We need the left half of a weasel's head, with its ear and a slim upturned snout. It covers a skull frame with servos and meets the right half at y = 0. Two a year. The neck's servos carry it, so weight matters. Besides handling it bears one load: when stopped, the weasel crouches until a cheek lies on its cart's pulley block, and its servos go limp. Allow its whole weight there, 50 N.

Datum: on the neck's roll axis, x forward, y left, z up.
- Skull frame: side seats at y = 40, with pilot holes for 2.9 mm tapping screws at x = 4, z = 2 and -22.
- Eye: centre at (40, 34, 35). Its lid sweeps a 16.2 mm radius and must show.
- Jaw: 37 mm wide, x 52 to 134, its top at z = -6 when shut. It drops 30° about x = 34, z = -30.
- Neck: 42 mm wide, below a nodding axis at x = -26, z = -42. The head nods ±50° and rolls ±20°.

A free-form skin in two copies a year is a case for printing, here in PETG with the muzzle upward, which needs the least support.

The wall is 2 mm to keep the head light. With the cheek taken as a dome of 65 mm radius, 50 N on a spot 6 mm across stresses it to about 14 MPa, half of the 30 or so that printed PETG stands across its layers. Ahead of x = 120 the slim snout is left full, because a screw at x = 140 draws the halves together there. Two cones, 6 mm across and 2 high, at x = -65 and 160, enter the other half and line up the seam.

Bosses 10 mm wide reach in to the skull's seats, with 3 mm under each screw head. The eye opening is a sphere of 17 mm radius, 0.8 mm outside the lid, with a bevel round it. The mouth is cut 40 mm wide over both halves and up to z = -5.4, so the jaw closes with 1.5 mm at each side and 0.6 above. A wide opening underneath lets the head nod and roll about the neck. The ear is printed on as a scooped flap.

The model, in CadQuery:

```python
"""Left head shell."""

import math
import cadquery as cq

FAR = 300  # beyond any piece of the figure
SIDES = (1, -1)
EAR_GRIP = 3
EYE = (40, 34, 35)
HEAD_ROWS = [(-72, 60, -62, 66, 2.2), (5, 65, -66, 72, 2.2), (35, 58, -58, 66, 2.2), (58, 43, -36, 44, 2.2), (78, 28, -10, 28, (2.3, 2.8)), (100, 22, -5, 25, (2.3, 3.2)),
             (130, 19, -5, 24, (2.3, 3.2)), (155, 15, 6, 33, 2.3), (188, 12, 24, 47, 2.2)]
EAR_ROWS = [(0, 17, -9, 9, 2.2), (28, 23, -12, 12, 2.2), (96, 27, -13, 13, 2.2)]
EAR_SCOOP_ROWS = [(26, 17, -5, 22, 2.2), (58, 20, -7, 23, 2.2), (91, 20, -7, 23, 2.2)]
EAR_ROOT, EAR_WAY, EAR_FACING, EAR_RIM = (-42, 36, 12), (-2, 1, 2), (1, 4, -1), 7
JAW_TOP = -6
HEAD_WALL, NECK_HOLE = 2, ((-66, 22), (-40, 40), 32)  # the opening under the skull
THROAT, PALATE, SOCKET_FACING = ((-26, 0, -24), (0, 12, 0)), (68, -1), (11, 12, 10)
THROAT_X, THROAT_HALF, THROAT_CORNERS = (-32, 41), 27, (20, 10)  # back and front: the rim clears the neck with the head bowed and tilted to the full
THROAT_DEPTH, THROAT_TAPER = 40, 43
LID_R = (14.4, 16.2)
BULKHEAD_X, BULKHEAD_HALF, SHELL_SCREW_Z, SNOUT_SCREW = (0, 8), 40, (2, -22), (140, 14)
HEAD_PILOTS = [(-65, 2), (160, 22)]  # cones on one head shell, in the other
CLEAR = {2.9: 3.4}
COUNTERBORE = {2.9: 6.2}


def about(size):
    return (-size / 2, size / 2)


def facing(origin, way):
    """A place whose Z points that way."""
    return cq.Location(cq.Plane(origin, normal=way))


def block(x, y, z):
    return cq.Workplane().box(x[1] - x[0], y[1] - y[0], z[1] - z[0], centered=False).translate((x[0], y[0], z[0]))


def pegs(places, d, low, high):
    """A round boss or hole along Y at each place (x, z)."""
    return cq.Workplane("ZX", origin=(0, low, 0)).pushPoints([(z, x) for x, z in places]).circle(d / 2).extrude(high - low)


def turned(profile, place):
    """A profile (radius, z) revolved about the Z of a place."""
    return cq.Workplane("XZ").polyline(profile).close().revolve(360, (0, 0), (0, 1)).val().moved(place)


def loft_section(x, y0, y1, z0, z1, powers, mid):
    y, half, edges = (y0 + y1) / 2, (y1 - y0) / 2, []
    for high, power in zip((z1 - mid, z0 - mid), powers):
        turns = [k * math.pi / 400 for k in range(401)]
        rise = [abs(math.sin(t)) ** (2 / power) if 0 < k < 400 else 0 for k, t in enumerate(turns)]
        fine = [cq.Vector(x, y + half * math.copysign(abs(math.cos(t)) ** (2 / power), math.cos(t)), mid + high * r) for t, r in zip(turns, rise)]
        run = [0]
        for a, b in zip(fine, fine[1:]):
            run.append(run[-1] + (b - a).Length)
        spots = [(sum(r <= s for r in run) - 1, s) for s in [run[-1] * k / 12 for k in range(1, 12)]]
        points = [fine[0], *(fine[i] + (fine[i + 1] - fine[i]) * ((s - run[i]) / (run[i + 1] - run[i])) for i, s in spots), fine[-1]]
        ways = [cq.Vector(0, 0, way * high).normalized() * (run[-1] / 12) for way in SIDES]
        edges.append(cq.Edge.makeSpline(points, tangents=ways, parameters=list(range(13)), scale=False))
    return cq.Wire.assembleEdges(edges)


def closing_rows(row, depth):
    """Rows that close an end with a dome over depth."""
    x, y0, y1, z0, z1, above, below, mid = row
    y, out = (y0 + y1) / 2, []
    for f in (0.12, 0.2, 0.3, 0.4, 0.5, 0.6, 0.7, 0.8, 0.87, 0.93, 0.97, 0.99, 1):
        out.append((x + depth * (1 - math.sqrt(1 - f * f)), y + (y0 - y) * f, y + (y1 - y) * f, mid + (z0 - mid) * f, mid + (z1 - mid) * f, above, below, mid))
    return out


def even_rows(rows):
    """Rows at even steps, on curves that pass through the given ones and never overshoot them."""
    steps = [math.hypot(b[0] - a[0], max(abs(v - u) for u, v in zip(a[1:5], b[1:5]))) for a, b in zip(rows, rows[1:])]
    rates = [[(v - u) / h for u, v in zip(a, b)] for a, b, h in zip(rows, rows[1:], steps)]
    slopes = [rates[0], *([2 * p * q / (p + q) if p * q > 0 else 0 for p, q in zip(a, b)] for a, b in zip(rates, rates[1:])), rates[-1]]
    out, count = [], min(max(round(sum(steps) / 8), 10), 40)
    for i in range(count):
        s, k = i * sum(steps) / (count - 1), 0
        while k < len(steps) - 1 and s > steps[k]:
            s, k = s - steps[k], k + 1
        t, h = s / steps[k], steps[k]
        out.append([(1 + 2 * t) * (1 - t) ** 2 * a + t * (1 - t) ** 2 * h * p + t * t * (3 - 2 * t) * b + t * t * (t - 1) * h * q for a, b, p, q in zip(rows[k], rows[k + 1], slopes[k], slopes[k + 1])])
    return out


def skin(rows, wall=0, start=None, end=None, at=cq.Plane.XY()):
    """A smooth solid through rows; with a wall, the room inside it. start and end: depths of the domes that close those ends."""
    full = []
    for place, half, low, high, power in rows:
        full.append((place, -half, half, low, high, *(power if isinstance(power, tuple) else (power, power)), (low + high) / 2))
    if wall:
        near = [(full[max(k - 1, 0)], full[min(k + 1, len(full) - 1)]) for k in range(len(full))]
        full = [(r[0], *(r[i] + wall * math.hypot(1, (b[i] - a[i]) / (b[0] - a[0])) * (1 if i % 2 else -1) for i in range(1, 5)), *r[5:]) for r, (a, b) in zip(full, near)]
    for way, depth in ((1, start), (-1, end)):
        first, *rest = full[::way]
        first = (first[0] + way * wall, *first[1:])
        full = ((closing_rows(first, way * max(depth - wall, 1)) if depth else [first]) + rest)[::way]
    return cq.Solid.makeLoft([loft_section(*r[:5], r[5:7], r[7]).moved(cq.Location(at)) for r in even_rows(full)])


def screw_holes(places, y, thread, grip, sunk):
    """Clearance holes with counterbores, for screws whose heads sit at y."""
    return pegs(places, CLEAR[thread], y - grip - 1, y + 0.5).union(pegs(places, COUNTERBORE[thread], y, y + sunk))


def throat_cutter():
    """Widens downwards from the rim."""
    (back, front), half = THROAT_X, THROAT_HALF
    rim = cq.Wire.makePolygon([cq.Vector(*p) for p in ((back, -half, 0), (front, -half, 0), (front, half, 0), (back, half, 0))], close=True)
    for x, r in zip(THROAT_X, THROAT_CORNERS):
        rim = rim.fillet2D(r, [v for v in rim.Vertices() if abs(v.X - x) < 1e-6])
    wide = rim.offset2D(THROAT_DEPTH * math.tan(math.radians(THROAT_TAPER)), "intersection")[0]
    return cq.Solid.makeLoft([rim, wide.moved(cq.Location((0, 0, -THROAT_DEPTH)))]).moved(cq.Location(*THROAT))


def left_head_half():
    ear = cq.Plane(EAR_ROOT, EAR_WAY, EAR_FACING)
    screws = [(sum(BULKHEAD_X) / 2, z) for z in SHELL_SCREW_Z]
    room = (
        cq.Workplane(obj=skin(HEAD_ROWS[:-2], HEAD_WALL, 52, 14))
        .cut(pegs(screws, 10, BULKHEAD_HALF, FAR))
        .cut(pegs(HEAD_PILOTS[:1], 12, *about(10)))
        .cut(block((PALATE[0], FAR), about(FAR), (-FAR, PALATE[1])))
        .cut(block((SNOUT_SCREW[0] - 20, FAR), about(FAR), about(FAR)))
    )
    flap = cq.Workplane(obj=skin(EAR_ROWS, 0, None, 32, ear)).cut(
        cq.Workplane(ear).workplane(offset=EAR_RIM).rect(2 * FAR, 2 * FAR).extrude(FAR)
    )
    shell = (
        cq.Workplane(obj=skin(HEAD_ROWS, 0, 52, 10))
        .union(flap)
        .cut(skin(EAR_SCOOP_ROWS, 0, 20, 24, ear))
        .cut(room)
        .cut(block((-FAR, FAR), (-FAR, 0), (-FAR, FAR)))
    )
    return (
        shell.cut(cq.Workplane().sphere(LID_R[1] + 0.8).rotate((0, 0, 0), (0, 0, 1), 225).translate(EYE))
        .cut(turned([(0, 0), (19, 9), (0, 22)], facing(EYE, SOCKET_FACING)))  # the bevel round the eye
        .cut(block(*NECK_HOLE[:2], (-FAR, -25)).edges("|Z").fillet(NECK_HOLE[2]))
        .cut(throat_cutter())  # squares the rim of the opening to the wall
        .cut(block((40, 110), about(40), (-FAR, JAW_TOP + 0.6)).edges("|Z").fillet(6))  # the mouth
        .cut(screw_holes(screws, BULKHEAD_HALF + EAR_GRIP, 2.9, EAR_GRIP, FAR / 6))
    )


def make_head_shell():
    shell = left_head_half().cut(screw_holes([SNOUT_SCREW], EAR_GRIP, 2.9, EAR_GRIP, 30))
    for x, z in HEAD_PILOTS:
        shell = shell.union(turned([(0, 0), (3, 0), (1, 2), (0, 2)], facing((x, 0, z), (0, -1, 0))))
    return shell


result = make_head_shell()
```
